- Connects a robot's forearm tube to the link beside it; one sits at each end of the tube.
- Datum: the axis and the neighbouring link's rim, z = 0; the tube lies toward plus z.
- Link: recess 71 mm across and 5 mm deep, with ten M3 hexagon screws already standing in it on 62 mm, every 30° except 0° and 180°. Heads are 5.5 mm across flats, 2 mm high, and clamp at z = 1.5 with 2 kN. A spanner reaches them only from the side.
- A radial M2.5 screw at 0°, z = -2.5, fixes the angle.
- Tube: starts at z = 5, 70 mm bore for 35 mm; bonded. A 4 mm dowel at 90°, z = 36, sets its angle.
- A rubber band closes the gap between rim and tube, z = 0 to 5, and seals on the part's edge above the rim.
- Bending: 180 N m in an emergency stop.
- Wires with plugs pass through.
- 600 a year.

Two joints meet in one part: a bond on the tube side and screws that can only be reached from the side. On the screw side, a 6.5 mm flange has ten keyholes. The heads pass 6.8 mm holes, and an 11° twist brings the screws to the ends of 3.4 mm slots. Behind the flange the part narrows to a 54 mm neck for 4 mm, which gives heads and spanner their room.

As a plain tube the neck, with its 44 mm bore, sees 180,000 / 8,645 = 21 MPa. The weakest section is the 3.5 mm web that joins it to the spigot, whose wall pulls 6.5 mm outside the neck with up to 180,000 / (π × 33.5²) = 51 N/mm. If the web takes all the bending, it sees 6 × 51 × 6.5 × 33.5 / (27 × 3.5²) = 200 MPa; 7075-T6 yields at about 500. In the worst direction the most loaded screw sees 180,000 × √((cos 30° / 4)² + (sin 30° / 6)²) / 31 = 1,350 N, below its 2 kN of preload. Heads bear on little metal beside the slots, so I choose 7075.

The spigot is 69.94 mm across, which leaves a gap for adhesive, with a 3 mm wall. A 4.03 mm slot in its end slides over the dowel and sets the angle while the bond cures. It is turned from tube, milled and anodised.

CAD program (CadQuery, mm):

```python
"""Forearm end."""

import math
import cadquery as cq

PITCH = {2: 0.4, 2.5: 0.45, 3: 0.5, 4: 0.7, 5: 0.8, 6: 1, 8: 1.25}
CLEAR = {2: 2.4, 2.5: 2.9, 3: 3.4, 4: 4.5, 5: 5.5, 6: 6.6, 8: 9}
FIT = 0.03                  # the slot's play on the dowel
COUPLING_FIT = 0.1          # off a flange or spigot that is set in its recess by hand
BOND = 0.06                 # off the shaft at a glued seat
FLANGE_PROUD = 1.5          # of the flange over the link's rim
NOTCH_W, NOTCH_DEEP, NOTCH_R = 9, 0.5, 2
LOCATING = 2.5
LAND_CLEAR = 0.2

RECESS, PILOT_D, SCREW, DIVISIONS = 5, 71, 3, 12
COUPLING_PCD, KEYHOLE_D, TWIST = 62, 6.8, 11
FLANGE_D = PILOT_D - COUPLING_FIT

FORE_GAP = 5                                # from the link's rim to the tube
FORE_SEAT_D, FORE_SPIGOT, FORE_NECK_D, FORE_BORE = 70, 35, 54, 44
FORE_DOWEL = (4, 6)
FORE_SLOT = 6.5


def ring_of(d, angles):
    return [(d / 2 * math.cos(math.radians(a)), d / 2 * math.sin(math.radians(a))) for a in angles]


def evenly(count, start=0):
    return [start + 360 * k / count for k in range(count)]


def coupling_keyholes():
    """The keyhole side of a coupling, through the flange."""
    thick = RECESS + FLANGE_PROUD
    coupling_angles = [a for a in evenly(DIVISIONS) if a % 180]
    width = CLEAR[SCREW]
    slots = cq.Workplane("XY", origin=(0, 0, -RECESS))
    for a in coupling_angles:
        sweep = (a + TWIST, a + TWIST / 2, a)
        outer = ring_of(COUPLING_PCD + width, sweep)
        inner = ring_of(COUPLING_PCD - width, sweep)
        # the slot's round end, half a width before its first angle
        x, y = ring_of(COUPLING_PCD, [a])[0]
        back = math.radians(a - 90)
        tip = (x + width / 2 * math.cos(back), y + width / 2 * math.sin(back))
        slots = (
            slots.moveTo(*outer[0])
            .threePointArc(outer[1], outer[2])
            .threePointArc(tip, inner[2])
            .threePointArc(inner[1], inner[0])
            .close()
        )
    heads = (
        cq.Workplane("XY", origin=(0, 0, -RECESS))
        .pushPoints(ring_of(COUPLING_PCD, [a + TWIST for a in coupling_angles]))
        .circle(KEYHOLE_D / 2)
        .extrude(thick)
    )
    return slots.extrude(thick).union(heads)


seat, top = (FORE_SEAT_D - BOND) / 2, FORE_GAP + FORE_SPIGOT
neck_top = FORE_GAP + 0.5

end = (
    cq.Workplane("XZ")
    .polyline([
        (FORE_BORE / 2, -RECESS + 0.5),
        (FORE_BORE / 2 + 0.5, -RECESS),
        (FLANGE_D / 2 - 0.5, -RECESS),
        (FLANGE_D / 2, -RECESS + 0.5),
        (FLANGE_D / 2, FLANGE_PROUD),
        (FORE_NECK_D / 2, FLANGE_PROUD),        # room for the screws' heads and the spanner
        (FORE_NECK_D / 2, neck_top),
        (seat, neck_top),
        (seat, top - 0.4),
        (seat - 0.4, top),
        (seat - 3, top),
        (seat - 3, FORE_GAP + 4),
        (FORE_BORE / 2, FORE_GAP + 4),
    ])
    .close()
    .revolve(360, (0, 0, 0), (0, 1, 0))
    .cut(coupling_keyholes())
)

# The locating notch; it stops short of the land that is sealed on
notch_floor = PILOT_D / 2 - NOTCH_DEEP
notch = (
    cq.Workplane("XY")
    .box(10, NOTCH_W, RECESS + LAND_CLEAR, centered=(False, True, False))
    .edges("|Z and <X")
    .fillet(NOTCH_R)
    .translate((notch_floor, 0, -RECESS))
)
end = end.cut(notch)

# Blind thread for the locating screw, drilled two pitches deeper
locating = cq.Workplane("YZ", origin=(notch_floor, 0, -RECESS / 2))
thread = locating.circle(LOCATING / 2).extrude(-5)
drill = locating.circle((LOCATING - PITCH[LOCATING]) / 2).extrude(-(5 + 2 * PITCH[LOCATING]))
end = end.cut(thread).cut(drill)

# Slot for the dowel
dowel_slot = (
    cq.Workplane("XY")
    .box(FORE_DOWEL[0] + FIT, 20, FORE_SLOT, centered=(True, False, False))
    .translate((0, FORE_NECK_D / 2, top - FORE_SLOT))
)
end = end.cut(dowel_slot)

result = end
```
